- Closes the rear of a control console and comes off for wiring and service.
- The console's rear is 280 mm wide and 244 mm high. At each side a flange of 2 mm sheet turns inward by 28 mm; the bend there has a 4 mm outside radius. Between the flanges the rear is open.
- Datum: the middle of the rear. The flanges hold M4 nuts at x = ±122, z = ±100 mm, for button-head screws.
- Nothing is mounted on this piece, and it carries no load beyond handling.
- It should keep fingers and dust out and be easy to lift off past the cables.
- Dry indoor hall; the rear is visible from the aisle.
- 60 a year.

With no load and flat flanges to lie on, this is a plain sheet with four holes: 2 mm mild steel, laser cut and powder coated to match the console. It has no bends, so it lifts straight off.

The width is 272 mm. The flanges are flat only up to where their bends begin, 4 mm in from each side, and the sheet stops exactly there. Any wider, and its edges would stand over the curve and leave a gap to catch on. In height it covers the full 244 mm, flush with the console's top and bottom.

The holes are 4.5 mm for M4 screws, which leaves a quarter of a millimetre all round for the nuts' places in a folded shell. Corners are rounded by 3 mm, so they are safe to handle and hold their coat.

CAD program (CadQuery, mm):

```python
"""Console back, drawn flat: y is the brief's z, and the origin lies 119 mm below the middle of the rear."""

import cadquery as cq

CLEAR = {3: 3.4, 4: 4.5, 5: 5.5, 6: 6.6, 8: 9}
SHEET = 2
CAP = 3

CONSOLE = (280, 100, 244)
SHELL_H = CONSOLE[2] - 2 * CAP
BACK_HOLES = (244, 200)

result = (
    cq.Workplane("XY", origin=(0, SHELL_H / 2, 0))
    .rect(CONSOLE[0] - 8, CONSOLE[2])
    .extrude(SHEET)
    .edges("|Z")
    .fillet(3)
    .faces(">Z")
    .workplane()
    .rarray(*BACK_HOLES, 2, 2)
    .hole(CLEAR[4])
)
```
